Close the motor end of a linear axis and hold its ball screw's fixed bearings against 1,020 N of thrust either way, indoors, 300 a year. Measured from the base's end face, underside and centreline, the screw lies at z 41.5 in two 12 × 28 × 8 bearings, from 6 outside to 10 inside; their cap takes four M3 screws on a 36 circle, and a motor plate reaching z 72 takes four M4 at y ±23, z 20.5 and 62.5. The base has M4 threads at y ±34, z 7 and 30, dowel places (4 mm) at y ±26, z 30, and a room 44 wide from z 6.5 to 55, 37 wide at its top, z 62.5, with guide bars at y ±21.6. The block must shift 0.25 each way for alignment, seat an M4 buffer 18 inside at z 15 and two M3 strip screws 5 inside at y ±15, and let a screwdriver pass at y 40, z 48.

Thrust and alignment rule this part. I mill it from 6061-T6 plate in three set-ups, since 300 a year doesn't pay for a casting tool, and anodise it.

A 12 thick plate closes the base, and a spigot reaches 18 inside to carry buffer, strip screws and bearing seat. The 28 H7 seat is 22 deep from outside and ends at a 22 bore. That leaves a shoulder 3 wide for inward thrust; outward thrust goes through the cap to its four screws.

The spigot is 0.7 smaller than the room at the sides and floor, so it clears the guide bars by 0.3 and can use the 0.25 float that 4.5 holes give M4 screws. Once it is in line, two reamed dowels fix it. The screw heads sink into 7 deep counterbores, so that the motor plate lies flat.

Above z 37 the plate narrows to 65, which leaves the screwdriver its way. The inside corner of that step has the cutter's 2.1 radius.

CAD program (FreeCAD, mm):

```python
"""Drive block."""

import math
import FreeCAD as App
import Part
from FreeCAD import Vector

AXIS_Z = 41.5  # ball screw and motor
CORE = {2.5: 2.05, 3: 2.5, 4: 3.3, 5: 4.2, 6: 5}
CLEAR = {2.5: 2.9, 3: 3.4, 4: 4.5, 5: 5.5}
M4_BORE = 8
LEAD_IN = 0.5
TOP_Z = 62.5
ROOM_Y, FLOOR_Z, EAVE_Z, MOUTH_Y = 22, 6.5, 55, 18.5
END_SCREWS = [(s * 34, z) for s in (1, -1) for z in (7, 30)]
DOWEL_D = 4
DOWELS = [(s * 26, 30) for s in (1, -1)]


def mirrored(half):
    return half + [(-u, *rest) for u, *rest in reversed(half)]


BLOCK_Y, BLOCK_Z0, BLOCK_GRIP = 40, 0.5, 5  # grip: metal under the heads of the end screws
DRIVE_T, DRIVE_Y, DRIVE_LEDGE, DRIVE_TOP = 12, 32.5, 37, 72
DRIVE_OUTLINE = mirrored([(BLOCK_Y, BLOCK_Z0), (BLOCK_Y, DRIVE_LEDGE - 1), (BLOCK_Y - 1, DRIVE_LEDGE),
                          (DRIVE_Y, DRIVE_LEDGE, 2.1),  # the cutter's radius in the step
                          (DRIVE_Y, DRIVE_TOP - 2.5), (DRIVE_Y - 2.5, DRIVE_TOP)])
SPIGOT_L, SPIGOT_PLAY = 18, 0.7  # carries bearing, buffer and strip clamp inside the base
SPIGOT_OUTLINE = mirrored([(ROOM_Y - SPIGOT_PLAY, FLOOR_Z + SPIGOT_PLAY, 2), (ROOM_Y - SPIGOT_PLAY, EAVE_Z - SPIGOT_PLAY),
                           (MOUTH_Y - SPIGOT_PLAY, EAVE_Z - SPIGOT_PLAY + ROOM_Y - MOUTH_Y, 6.5), (MOUTH_Y - SPIGOT_PLAY, TOP_Z)])
SHOULDER_X = 10  # the bearing shoulder, inward from the base's end face
FIXED = (12, 28, 8)  # 7001 angular contact pair
PASSAGE_D = 22
CAP_PCD = 36


def around(pcd, u=0, v=AXIS_Z):
    """Four places at 45 degrees on a circle."""
    step = round(pcd / 2 * math.sin(math.radians(45)), 3)
    return [(u + i * step, v + j * step) for i, j in ((1, 1), (-1, 1), (-1, -1), (1, -1))]


CAP_SCREWS = around(CAP_PCD)
CAP_TAP = 7
CAP_DRILL = 8.5
PLATE_SCREWS = [(i * 23, AXIS_Z + j * 21) for i, j in ((1, 1), (-1, 1), (-1, -1), (1, -1))]
SHORT_TAP, SHORT_DRILL = 7.7, 9.5
CLAMP_L = 10
CLAMP_SCREWS = [(CLAMP_L / 2, s * 15) for s in (1, -1)]
CLAMP_TAP, CLAMP_DRILL = 7.3, 8.5
BUFFER_Z = 15
BUFFER_TAP = 7.2
BUFFER_DRILL = 9


def shape(corners, x):
    """Face at x with corners (y, z) or (y, z, radius)."""
    points = [Vector(x, c[0], c[1]) for c in corners]
    spans = []
    for i, (u, v, *radius) in enumerate(corners):
        p = points[i]
        if not radius:
            spans.append([p])
            continue
        r = radius[0]
        a = (points[i - 1] - p).normalize()
        b = (points[(i + 1) % len(points)] - p).normalize()
        half = a.getAngle(b) / 2
        start = p + a * (r / math.tan(half))
        end = p + b * (r / math.tan(half))
        middle = p + (a + b).normalize() * (r / math.sin(half) - r)
        spans.append([start, middle, end])
    edges = []
    for span, following in zip(spans, spans[1:] + spans[:1]):
        if len(span) == 3:
            edges.append(Part.Arc(*span).toShape())
        edges.append(Part.LineSegment(span[-1], following[0]).toShape())
    return Part.Face(Part.Wire(edges))


def ends(x, way, spots):
    """Places (y, z) on the face at x that looks along way * X."""
    return [(Vector(x, y, z), Vector(way, 0, 0)) for y, z in spots]


def tops(z, spots):
    return [(Vector(x, y, z), Vector(0, 0, 1)) for x, y in spots]


def drilled(part, places, d, depth, lead_in=0):
    for at, way in places:
        part = part.cut(Part.makeCylinder(d / 2, depth, at, -way))
        if lead_in:
            part = part.cut(Part.makeCone(d / 2 + lead_in, d / 2 - lead_in, 2 * lead_in, at, -way))
    return part


def tapped(part, places, size, thread, depth):
    part = drilled(part, places, size, thread)
    return drilled(part, places, CORE[size], depth)


def chamfered(part, x):
    """Chamfer around the end face at x."""
    return part.makeChamfer(LEAD_IN, [e for e in part.Edges if abs(e.CenterOfMass.x - x) < 0.001])


def end_block(outline, thickness):
    """Plate and spigot, with the holes for base, buffer and strip: x = 0 meets the base, and the spigot points along X."""
    plate = chamfered(shape(outline, -thickness).extrude(Vector(thickness, 0, 0)), -thickness)
    spigot = chamfered(shape(SPIGOT_OUTLINE, 0).extrude(Vector(SPIGOT_L, 0, 0)), SPIGOT_L)
    block = plate.fuse(spigot).removeSplitter()
    block = drilled(block, ends(-thickness, -1, END_SCREWS), CLEAR[4], thickness)
    block = drilled(block, ends(-thickness, -1, END_SCREWS), M4_BORE, thickness - BLOCK_GRIP)
    block = drilled(block, ends(-thickness, -1, DOWELS), DOWEL_D, thickness, 0.3)
    block = tapped(block, ends(SPIGOT_L, 1, [(0, BUFFER_Z)]), 4, BUFFER_TAP, BUFFER_DRILL)
    block = tapped(block, tops(TOP_Z, CLAMP_SCREWS), 3, CLAMP_TAP, CLAMP_DRILL)
    return block


block = end_block(DRIVE_OUTLINE, DRIVE_T)
block = drilled(block, ends(-DRIVE_T, -1, [(0, AXIS_Z)]), FIXED[1], DRIVE_T + SHOULDER_X, LEAD_IN)  # H7 seat of the bearing pair
block = drilled(block, ends(-DRIVE_T, -1, [(0, AXIS_Z)]), PASSAGE_D, DRIVE_T + SPIGOT_L)
block = tapped(block, ends(-DRIVE_T, -1, CAP_SCREWS), 3, CAP_TAP, CAP_DRILL)
block = tapped(block, ends(-DRIVE_T, -1, PLATE_SCREWS), 4, SHORT_TAP, SHORT_DRILL)

result = block.removeSplitter()
Part.show(result)
```
